Design the 45 L pesticide tank of a spraying drone. Origin on the centre line at the aircraft's middle, at the height where the tank rests; y aft.

- Feet: four, with M6 studs pointing up, at x ±176, y -152 and 78.
- Below the feet the tank hangs between rails whose inner faces are at x ±165. A 5 mm cable is taped along the left one's, and reaches x -160. An electrical hood, x ±84 and y 105 to 259, reaches up to z -8.
- Above, stay within x ±230. The battery's plug begins at y 250, and a beam stands at y -269. The arms' hinge roots reach back from it to y -201, at x ±165 to ±195 and z -2 to 60.
- Sump: flat face at z -318, centred on y -123, with M4 screws at x ±14 and ±108, 29 either side, and a 22 mm outlet at y -117.5.
- Filler: a neck is welded on over a 174 mm mouth at (62, 60), z 174.
- Flow meter: on the front at z -159, M4 screws at x ±35, with its hoses below it.

It must drain fully. The liquid weighs 450 N. 2,000 a year.

The rails leave a narrow well and a wide space above, so the tank is stepped: 316 mm wide below the feet and 386 above, 492 high. The ledge between the two widths rests on the feet. The upper part runs back over the hood with 8 mm to spare.

I rotomould it in HDPE, which stands up to pesticides. That gives a hollow body without a seam, and the mould is cheap enough for 2,000 a year; a blow mould isn't. The wall is 3 mm. The process likes round corners, so the lower edges have a 22 mm radius and the upper ones 10.

The floor rises by about 19° behind the sump, and the outlet is at the lowest place, so the liquid runs there. A level ledge would hold a film, though: 1 mm on its 620 cm² is about 60 mL of pesticide. So the ledge rises by 3° from the well to the outer walls, which is 7 mm at the back, and is level only at the four feet and in a narrow strip along the well. The floor over the sump is level too, because the sump seals on a flat face. The tank therefore still doesn't drain fully: 1 mm left on these 240 cm² is about 24 mL, which has to be rinsed out. The feet and the sump's face leave no room for a slope there, so whether rinsing is enough is for the lead engineer to decide. A channel 11 mm deep in the front takes the flow meter, with a shallower hollow on either side of it.

A thin skin can't hold threads, so the fourteen screw points are plain holes for closed, sealed rivet nuts. The filler's mouth is milled out afterwards.

The model, in build123d:

```python
"""Tank. Heights here are 598 more than the brief's: it rests on its feet at z = 598."""

from collections import namedtuple
from functools import cache
from math import acos, cos, radians, tan
from build123d import *

CUT, KEEP = Mode.SUBTRACT, Mode.INTERSECT
Y = Vector(0, 1, 0)
Z = Vector(0, 0, 1)
BOTH = (1, -1)
TANK_WALL, TANK_BOTTOM, TANK_LEDGE, TANK_TOP = 3, 280, 598, 772
TANK_FRONT, TANK_BACK, TANK_LOW_HALF, TANK_HIGH_HALF, CHANNEL_Y = -197, 243, 158, 193, -183
NECK_AT = (62, 60)
TANK_MOUTH = 174
CELL_X = 176
CELL_Y = (-152, 78)
SUMP_Y = -123
OUTLET_D = 22
DRAIN_Y = 5.5
CLOSED_NUTS = {4: (6, 4, 10, 9, 1), 6: (9, 6, 14, 16, 1)}  # hole, thread, length, flange, floor
SUMP_SCREWS = [(x * s, 29 * t) for s in BOTH for x in (14, 108) for t in BOTH]
METER_Z = 439
METER_SCREW = 35


def spot(axis, a, b, h):
    """The point (a, b) of a sketch that lies square to axis, at h along it."""
    return {"z": Vector(a, b, h), "y": Vector(a, h, b), "x": Vector(h, a, b)}[axis]


def mirrored(half):
    """A whole outline from its right half."""
    return half + [(-p[0], *p[1:]) for p in reversed(half)]


def corners(points):
    """Each corner of an outline (a, b, radius), with the ways in and out."""
    flat = [Vector(*p[:2]) for p in points]
    for k, p in enumerate(flat):
        yield p, (p - flat[k - 1]).normalized(), (flat[(k + 1) % len(flat)] - p).normalized(), points[k][2] if len(points[k]) > 2 else 0


def inset(points, by):
    """The outline moved inward."""
    turn = 1 if sum(p[0] * q[1] - p[1] * q[0] for p, q in zip(points, points[1:] + points[:1])) > 0 else -1
    moved = []
    for p, a, b, r in corners(points):
        q = p + Z.cross(a + b) * (turn * by / (1 + a.dot(b)))
        moved.append((q.X, q.Y, r and max(r - by * (1 if a.cross(b).Z * turn > 0 else -1), 0.3)))
    return moved


def sketch(points, h=0, axis="z"):
    """The face inside an outline with rounded corners."""
    stops = []
    for p, a, b, r in corners(points):
        half = acos(max(-1, min(1, a.dot(b)))) / 2
        arc = [p - a * r * tan(half), p + (b - a).normalized() * r * (1 / cos(half) - 1), p + b * r * tan(half)] if r else [p]
        stops.append([spot(axis, q.X, q.Y, h) for q in arc])
    edges = []
    for here, there in zip(stops, stops[1:] + stops[:1]):
        if len(here) == 3:
            edges.append(Edge.make_three_point_arc(*here))
        if (there[0] - here[-1]).length > 1e-6:
            edges.append(Edge.make_line(here[-1], there[0]))
    return Face(Wire(edges))


def pad(points, start, end, axis="z", draft=0, mode=Mode.ADD, at=Location()):
    """An extrusion that narrows from start to end by its draft."""
    if draft:
        far = inset(points, abs(end - start) * tan(radians(draft)))
        return loft([at * sketch(points, start, axis), at * sketch(far, end, axis)], ruled=True, mode=mode)
    return extrude(at * sketch(points, start, axis), abs(end - start), dir=way(at, spot(axis, 0, 0, end - start)), mode=mode)


def boss(d, centres, start, end, axis="z", draft=0, mode=Mode.ADD):
    """Round bosses or holes that narrow from start to end."""
    length, made = abs(end - start), []
    for centre in centres if isinstance(centres, list) else [centres]:
        plane = Plane(spot(axis, *centre, start), z_dir=spot(axis, 0, 0, end - start))
        made.append(Solid.make_cone(d / 2, d / 2 - length * tan(radians(draft)), length, plane) if draft else Solid.make_cylinder(d / 2, length, plane))
    return add(made, mode=mode)


def point(place, *at):
    return (place * Pos(*at)).position


def way(place, along):
    return (point(place, along) - place.position).normalized()


Bore = namedtuple("Bore", "at along d depth tap pitch ream sink", defaults=(0, 0, False, 0))


def drill(bores):
    tools = []
    for b in bores:
        plane = Plane(b.at, z_dir=b.along)
        tools.append(Solid.make_cylinder((b.d - b.pitch) / 2, b.depth, plane))
    add(tools, mode=CUT)
    if threads := [Solid.make_cylinder(b.d / 2, b.tap, Plane(b.at, z_dir=b.along)) for b in bores if b.tap]:
        add(threads, mode=CUT)
    if sinks := [Solid.make_cone(b.sink / 2, b.sink / 2 - 1, 1, Plane(b.at, z_dir=b.along)) for b in bores if b.sink]:
        add(sinks, mode=CUT)


TANK_LOW_R, TANK_HIGH_R = 22, 10
LEDGE_RISE, LEDGE_Y, SEAT_R = tan(radians(3)), 105, 17  # the ledge's slope, where it begins behind the well, and half the length of a foot's level seat


@cache
def tank_cores():
    """The two blocks that the tank's skin lies round, at the distance of its corner radii."""
    half, front, bottom = TANK_LOW_HALF - TANK_LOW_R, TANK_FRONT + TANK_LOW_R, TANK_BOTTOM + TANK_LOW_R
    with BuildPart() as low:
        pad([(-160, bottom), (-86, bottom), (40, 345), (78, 500), (80, 630), (front + 1, 630), (front + 4, 325)], -half, half, "x")
        pad(mirrored([(117, bottom), (half - 3, 325), (half, 630)]), -200, 100, "y", mode=KEEP)
    half, front, back, ledge, top = TANK_HIGH_HALF - TANK_HIGH_R, TANK_FRONT, TANK_BACK - TANK_HIGH_R, TANK_LEDGE + TANK_HIGH_R, TANK_TOP - TANK_HIGH_R
    with BuildPart() as high:
        pad(mirrored([(half - 36, front), (half, front + 36), (half, back - 30), (half - 30, back)]), ledge, top)
        pad([(front, ledge), (LEDGE_Y, ledge), (back, ledge + (back - LEDGE_Y) * LEDGE_RISE), (back, top - 25), (back - 45, top), (-50, top), (front, top - 46)], -half, half, "x", mode=KEEP)
        pad(mirrored([(half, ledge), (half, top - 34), (half - 26, top)]), front, back, "y", mode=KEEP)
    return low.part, high.part


@cache
def tank_body(wall):
    low, high = (offset(core, r - wall, kind=Kind.ARC, mode=Mode.PRIVATE) for core, r in zip(tank_cores(), (TANK_LOW_R, TANK_HIGH_R)))
    with BuildPart() as tank:
        add([low, high])
        if wall:  # the powder rounds the inside of the ledge and of the hollows
            ledge = tank.faces().filter_by(Plane.XY).filter_by_position(Axis.Z, TANK_LEDGE, TANK_LEDGE + 4)[0]
            fillet(ledge.inner_wires()[0].edges(), wall - 0.5)
        for s in BOTH:  # between the feet, the ledge rises toward the tank's side, so that it drains into the well
            ramp = [(s * (TANK_LOW_HALF + x), TANK_LEDGE + wall + z) for x, z in ((2, 0), (42, 40 * LEDGE_RISE), (42, -9))]
            pad(ramp, CELL_Y[0] + SEAT_R - wall, CELL_Y[1] - SEAT_R + wall, "y", mode=CUT)
        hollows = [(mirrored([(42, 270), (42, 492, 12)]), CHANNEL_Y)]  # for the flow meter and its hoses
        hollows += [([(s * x, z, 6) for x, z in ((62, 270), (126, 270), (108, 425), (108, 482), (76, 482), (76, 425))], CHANNEL_Y - 4) for s in BOTH]
        for outline, floor in hollows:
            hollow = pad(inset(outline, -wall * 0.7), floor + wall, TANK_FRONT - 1, "y", -20, Mode.PRIVATE)
            add(hollow.fillet(wall, hollow.edges().group_by(Axis.Y)[-1]) if wall else hollow, mode=CUT)
    return tank.part


TANK_FEET = [(s * CELL_X, y) for s in BOTH for y in CELL_Y]
TANK_NUTS = [  # thread, place, way in
    *[(4, (x, SUMP_Y + y, TANK_BOTTOM), Z) for x, y in SUMP_SCREWS],
    *[(4, (s * METER_SCREW, CHANNEL_Y, METER_Z), Y) for s in BOTH],
    *[(6, (*at, TANK_LEDGE), Z) for at in TANK_FEET],
]
TANK_BORES = [Bore((0, SUMP_Y + DRAIN_Y, TANK_BOTTOM), Z, OUTLET_D, 16), *[Bore(at, along, CLOSED_NUTS[size][0], 8) for size, at, along in TANK_NUTS]]


@cache
def make_tank():
    with BuildPart() as tank:
        add(tank_body(0))
        add(tank_body(TANK_WALL), mode=CUT)
        boss(TANK_MOUTH, NECK_AT, TANK_TOP, TANK_TOP - 6, mode=CUT)
        drill(TANK_BORES)
    return tank.part


result = make_tank()
```
